Please design the wheel of a 30:1 worm stage for a robot thumb. Each hand has two, so 1,000 a year.

The worm is hardened and polished steel, single start, right-handed, module 0.5, with a 6 mm pitch diameter and 20° flanks. Its axis crosses the wheel's at 90°, 10.5 mm away. Each wheel sits on a 3.98 mm shaft, one in a 4.1 mm wide fork of the thumb's carrier and the other flat under the carrier, with 8.15 mm of free radius. Neither may turn on the carrier: a 2 mm spring pin, parallel to the shaft and 4.1 mm from its axis, holds wheel and carrier together.

The motor works the joint with 0.72 N m, and with 1 N m at peak. With the motor off, the fingers can press on the thumb until the wheel holds 2.2 N m. It turns slowly, through less than 100°, in grease behind covers.

Held load decides this wheel: 2.2 N m at the 7.5 mm pitch radius is 296 N on the teeth. Phosphor bronze suits a hardened steel worm, since it slides well in grease and the cheaper half of the pair takes the wear.

Thirty teeth of module 0.5 give the ratio and the 10.5 mm centres. The wheel is 4 mm wide, nearly the whole fork. The 0.05 mm of backlash is all taken from the wheel, which leaves its teeth 0.735 mm thick at the pitch line. One tooth is then sheared over 0.735 × 4 = 2.9 mm², at 101 MPa.

I make the teeth throated, so they wrap the worm and touch it along lines. Straight teeth would touch it at points. The blank is turned to 16.2 mm and hobbed. The hollow flanks need a finishing hob of the worm's own form.

The 2 mm pin hole leaves 1.1 mm of bronze to the 4 mm bore and 1.8 mm to the tooth roots. The pin carries 2,200 / 4.1 = 540 N, or 68 MPa on the hole.

The part in CadQuery (millimetres):

```python
"""Worm wheel."""

import math
import cadquery as cq

LINK_PIN = 2
MODULE, WHEEL_TEETH, WHEEL_WIDTH, WHEEL_D, WORM_PITCH_D, BACKLASH = 0.5, 30, 4, 16.2, 6, 0.05
CENTRES = (MODULE * WHEEL_TEETH + WORM_PITCH_D) / 2
WORM_LEAD = math.pi * MODULE
WHEEL_PIN_R = 4.1
AXLE_D = 4


def tan(angle):
    return math.tan(math.radians(angle))


def worm_cut(radius, side, z):
    """Where a flank of the worm, at that radius, touches the wheel in its plane z: (x, y) on a side of the tooth gap that lies on +x."""
    pitch, out, screw = MODULE * WHEEL_TEETH / 2, math.sqrt(radius ** 2 - z ** 2), WORM_LEAD / (2 * math.pi)
    flank = side * (WORM_LEAD / 4 + BACKLASH / 2 - (radius - WORM_PITCH_D / 2) * tan(20)) + screw * math.asin(z / radius)
    slope = -side * tan(20) * out / radius - screw * z / radius ** 2
    contact = (WORM_PITCH_D / 2 - out) / slope
    x, y, turn = CENTRES - out, contact, (flank - contact) / pitch
    return x * math.cos(turn) - y * math.sin(turn), x * math.sin(turn) + y * math.cos(turn)


def make_worm_wheel():
    """Throated: the teeth wrap the worm and touch it along lines. A tooth and the driving pin's hole lie on +x."""
    throat, crest = WORM_PITCH_D / 2 - MODULE, WORM_PITCH_D / 2 + MODULE
    root_r = CENTRES - crest - MODULE / 4
    sections = []
    for z in (k * WHEEL_WIDTH / 4 for k in range(-2, 3)):
        radii = (crest, (crest + throat) / 2 - 0.1, math.hypot(throat - 0.1, 0.8 * z))
        left, right = ([worm_cut(radius, side, z) for radius in radii] for side in (-1, 1))
        roots = [(x * root_r / math.hypot(x, y), y * root_r / math.hypot(x, y)) for x, y in (left[0], right[0])]
        section = (
            cq.Workplane("XY", origin=(0, 0, z))
            .moveTo(*left[0])
            .threePointArc(left[1], left[2])
            .lineTo(*right[2])
            .threePointArc(right[1], right[0])
            .lineTo(*roots[1])
            .lineTo(*roots[0])
            .close()
        )
        sections.append(section.val())
    gap = cq.Solid.makeLoft(sections)
    gaps = (
        cq.Workplane("XY")
        .polarArray(0, 180 / WHEEL_TEETH, 360, WHEEL_TEETH)
        .eachpoint(lambda loc: gap.moved(loc))
    )
    return (
        cq.Workplane("XY", origin=(0, 0, -WHEEL_WIDTH / 2))
        .circle(WHEEL_D / 2)
        .circle(AXLE_D / 2)
        .pushPoints([(WHEEL_PIN_R, 0)])
        .circle(LINK_PIN / 2)
        .extrude(WHEEL_WIDTH)
        .cut(cq.Workplane(obj=cq.Solid.makeTorus(CENTRES, throat)))
        .cut(gaps)
    )


result = make_worm_wheel()
```
